Shell of a tube-launched quadcopter, joining tail, nose, hinges and cameras; 20 a year. Heights count from the tail plane, in mm.

- Tube bore: 126. Launch push: 140 N.
- Tail band: 120 rim at 20; 113.6 spigot to 26, with 22 wide tongues on X and Y to 42; 4.4 notch at 110°.
- Nose: 114.8 rim at 163.5, 109.2 bore; four lugs, 18° wide and 3 high, reach radius 52.5 and turn 24°.
- Four hinge blocks on the diagonals: 33 wide, heights 139 to 153, front radius 54.7; M2.5 screws at ±13.5, height 143.7.
- Arms, 16 wide with tops at 149, swing out from hinges at height 143, radius 44, sweeping 108. Folded blades: about 44 wide, up to 118.
- Cameras on X and Y at 123.5: 13 caps; two M2 screws each, on one diagonal of a 23 square (upper right and lower left, seen from outside); spacers end at radius 54.
- Compass lead: four 0.7 cores, up the inside of the +X pillar at 9°.

Twenty a year rules out a mould, so the shell is printed in PETG, upright on its lower rim. Supports stand under the slot tops, the hinge ribs and ledges, the lead clips and the bayonet hooks.

At 120 mm outside it has 3 mm all round in the tube. Each arm gets a keyhole window. It is 58 mm wide, about 7 mm more than the blades on each side. Its round foot at 28 lies 7 mm below the arm's sweep (143 − 108 = 35). Above, it narrows to an 18 mm slot, 1 mm wider than the arm on each side.

Four pillars remain, each about 31 × 3 mm, so the launch push gives 140 / (4 × 31 × 3) = 0.4 MPa.

A hinge block slides up between two ribs until it meets ledges. Thrust then presses it up against the ledges, and the screws clamp it to the skin. The nose's lugs turn under hooks cut in the top lip. Each hook's free end springs over its lug and holds it with a 0.8 mm catch.

The part in FreeCAD (millimetres):

```python
"""Hull."""

import FreeCAD as App
import Part
from FreeCAD import Vector
from math import cos, radians, sin, sqrt

HULL_R, WALL = 60, 3
TAIL_H, TAPER_Z, SEAM_Z, SEAM_R = 20, 50, 163.5, 57.4
WINDOW_W, WINDOW_Z, SHOULDER_Z, SLOT_W, SLOT_TOP = 58, 57, 104, 18, 150
FIT = 0.2
SLIDE = 0.3
LIP_R, LIP_T, LIP_H = 54.3, 2, 7  # bayonet lip under the nose
LUG_ANGLE, LUG_H, NOSE_TURN, CATCH, CATCH_R = 18, 3, 24, 0.8, 2.5  # the nose unlocks at about 0.6 N m
SPIGOT_Z = 26
KEY_W, KEY_ANGLE = 4, 110  # clocks the tail band
LEAD_CLIPS, LEAD_CLIP_D, LEAD_CLIP_ANGLE = (55, 92), 2.8, 9  # hold the compass lead inside the +X pillar
ARM_ANGLES = (45, 135, 225, 315)
HINGE_Z = 143
CLEVIS_W = 33
CLEVIS_R = 54.7
CLEVIS_LOW = -4
CLEVIS_TOP = 10
CLEVIS_SCREW_Y = 13.5
SKIN_SCREW_Z = 0.7
SKIN_SEAT = 56
CAMERA_Z = 123.5
CAMERA_HOLES = 23
CAP_D = 13
CARRIER_R = 34.4
CARRIER_T = 3.6
SPACER_L = 16
CAMERA_SEAT = 56.6
PAD_R = CARRIER_R + CARRIER_T + SPACER_L
SCREWED = [(s * CAMERA_HOLES / 2, s * CAMERA_HOLES / 2) for s in (1, -1)]
CLEAR = {2: 2.4, 2.5: 2.9, 3: 3.4}  # clearance holes
CAMERA_ANGLES = (0, 90, 180, 270)
CAMERA_GRID = [(y * CAMERA_HOLES / 2, z * CAMERA_HOLES / 2) for y in (1, -1) for z in (1, -1)]
ORIGIN, X, Y, Z = Vector(0, 0, 0), Vector(1, 0, 0), Vector(0, 1, 0), Vector(0, 0, 1)


def polar(r, angle):
    return r * cos(radians(angle)), r * sin(radians(angle))


def hull_r(z):
    """The skin draws in gently from TAPER_Z to the nose seam."""
    return HULL_R - (HULL_R - SEAM_R) * (max(z - TAPER_Z, 0) / (SEAM_Z - TAPER_Z)) ** 2


def around(shape, angles):
    return [shape.rotated(ORIGIN, Z, a) for a in angles]


def polygon(points):
    return Part.Face(Part.makePolygon(points + points[:1]))


def revolved(profile, start, angle):
    """Revolve a profile of (r, z) points about Z, from the start angle."""
    face = polygon([Vector(r, 0, z) for r, z in profile])
    return face.revolve(ORIGIN, Z, angle).rotated(ORIGIN, Z, start)


def sector(r0, r1, z0, z1, start, angle):
    return revolved([(r0, z0), (r1, z0), (r1, z1), (r0, z1)], start, angle)


def window_cut():
    """A keyhole for the folded arm and propeller, and the seats of the clevis screws."""
    half, neck = WINDOW_W / 2, SLOT_W / 2
    neck_z = SHOULDER_Z + half - neck
    points = [(half, WINDOW_Z), (half, SHOULDER_Z), (neck, neck_z), (neck, SLOT_TOP),
              (-neck, SLOT_TOP), (-neck, neck_z), (-half, SHOULDER_Z), (-half, WINDOW_Z)]
    sides = Part.makePolygon([Vector(40, y, z) for y, z in points])
    arc = Part.Arc(Vector(40, -half, WINDOW_Z), Vector(40, 0, WINDOW_Z - half), Vector(40, half, WINDOW_Z))
    keyhole = Part.Face(Part.Wire(sides.Edges + [arc.toShape()])).extrude(Vector(25, 0, 0))
    holes = []
    for start, d in ((48, CLEAR[2.5]), (SKIN_SEAT, 5.2)):
        for s in (1, -1):
            holes.append(Part.makeCylinder(d / 2, 12, Vector(start, s * CLEVIS_SCREW_Y, HINGE_Z + SKIN_SCREW_Z), X))
    return keyhole.fuse(holes)


def clevis_seats():
    """A clevis slides up between two ribs until it meets the ledges; the hull screws clamp through the seats"""
    low, top, side = HINGE_Z + CLEVIS_LOW, HINGE_Z + CLEVIS_TOP, CLEVIS_W / 2 + FIT
    back, ledge = CLEVIS_R + 1.5, LIP_R - LIP_T
    seat = revolved([(CLEVIS_R, low), (back, low - 2), (back, top + 2), (ledge, top + 2), (ledge, top), (CLEVIS_R, top)], 11.5, 7)
    x = sqrt(ledge ** 2 - side ** 2) + FIT
    points = [(side, top + 2), (side, low), (side + 1, low - 2), (side + 2, low - 2), (side + 2, top + 2)]
    rib = polygon([Vector(x, y, z) for y, z in points]).extrude(Vector(3.7, 0, 0))
    seat = seat.fuse(rib).removeSplitter()
    return Part.makeCompound([seat, seat.mirror(ORIGIN, Y)])


def lead_clip_at(z):
    return polar(hull_r(z) - WALL - LEAD_CLIP_D / 2 - FIT, LEAD_CLIP_ANGLE)


def camera_pads():
    return Part.makeCompound([Part.makeCylinder(3, 2, Vector(PAD_R, y, CAMERA_Z + z), X) for y, z in CAMERA_GRID])


def camera_cut():
    lens = Part.makeCylinder(CAP_D / 2 + 0.3, 12, Vector(50, 0, CAMERA_Z), X)
    holes = [Part.makeCylinder(CLEAR[2] / 2, 12, Vector(50, y, CAMERA_Z + z), X) for y, z in CAMERA_GRID]
    seats = [Part.makeCylinder(2.2, 5, Vector(CAMERA_SEAT, y, CAMERA_Z + z), X) for y, z in SCREWED]
    return lens.fuse(holes + seats)


def bayonet_cut():
    """The nose's lug drops in and turns under a hook. The hook's root holds it down; its free end springs over it and has a round catch."""
    r0, r1, top = LIP_R - LIP_T - 1, LIP_R + 1, SEAM_Z + LIP_H + 1
    drop = sector(r0, r1, SEAM_Z, top, NOSE_TURN - LUG_ANGLE / 2 - 0.5, LUG_ANGLE + 1)
    turn = sector(r0, r1, SEAM_Z, SEAM_Z + LUG_H + SLIDE, -LUG_ANGLE / 2 - 0.3, LUG_ANGLE + NOSE_TURN)
    catch = Part.makeCylinder(CATCH_R, HULL_R, Vector(0, 0, SEAM_Z + LUG_H - CATCH + CATCH_R), X)
    return drop.fuse(turn).removeSplitter().cut(catch.rotated(ORIGIN, Z, LUG_ANGLE / 2 + 2))


mid, under, lip_in = (TAPER_Z + SEAM_Z) / 2, SEAM_Z - 4.5, LIP_R - LIP_T
outside = Part.makePolygon([Vector(r, 0, z) for r, z in (
    (HULL_R - WALL, TAPER_Z), (HULL_R - WALL, TAIL_H), (HULL_R - 0.3, TAIL_H), (HULL_R, TAIL_H + 0.3), (HULL_R, TAPER_Z))])
skin = Part.Arc(Vector(HULL_R, 0, TAPER_Z), Vector(hull_r(mid), 0, mid), Vector(SEAM_R, 0, SEAM_Z - 0.3))
lip = Part.makePolygon([Vector(r, 0, z) for r, z in (
    (SEAM_R, SEAM_Z - 0.3), (SEAM_R - 0.3, SEAM_Z), (LIP_R, SEAM_Z), (LIP_R, SEAM_Z + LIP_H - 0.6), (LIP_R - 0.6, SEAM_Z + LIP_H),
    (lip_in, SEAM_Z + LIP_H), (lip_in, SEAM_Z - 1.5), (hull_r(under) - WALL, under))])
inside = Part.Arc(Vector(hull_r(under) - WALL, 0, under), Vector(hull_r(mid) - WALL, 0, mid), Vector(HULL_R - WALL, 0, TAPER_Z))
profile = Part.Wire(outside.Edges + [skin.toShape()] + lip.Edges + [inside.toShape()])
hull = Part.Face(profile).revolve(ORIGIN, Z, 360)
hull.rotate(ORIGIN, Z, 20)  # the seam edge runs into a bayonet gap and splits no face of the lip

hull = hull.fuse(around(camera_pads(), CAMERA_ANGLES))
hull = hull.cut(around(camera_cut(), CAMERA_ANGLES))
hull = hull.cut(around(bayonet_cut(), CAMERA_ANGLES))
hull = hull.fuse(around(clevis_seats(), ARM_ANGLES))
hull = hull.cut(around(window_cut(), ARM_ANGLES))

key = Part.makeBox(3, KEY_W, SPIGOT_Z - TAIL_H, Vector(HULL_R - WALL - 1.5, -KEY_W / 2, TAIL_H))
additions = [key.rotated(ORIGIN, Z, KEY_ANGLE)]
for z in LEAD_CLIPS:
    x, y = lead_clip_at(z)
    clip = Part.makeCylinder(LEAD_CLIP_D / 2 + 1.2, 4, Vector(x, y, z - 2))
    clip = clip.cut(Part.makeCylinder(LEAD_CLIP_D / 2, 4, Vector(x, y, z - 2)))
    clip = clip.cut(Part.makeBox(LEAD_CLIP_D + 1, 1, 4, Vector(x - LEAD_CLIP_D - 1, y - 0.5, z - 2)))
    additions.append(clip)

result = hull.fuse(additions).removeSplitter()
Part.show(result)
```
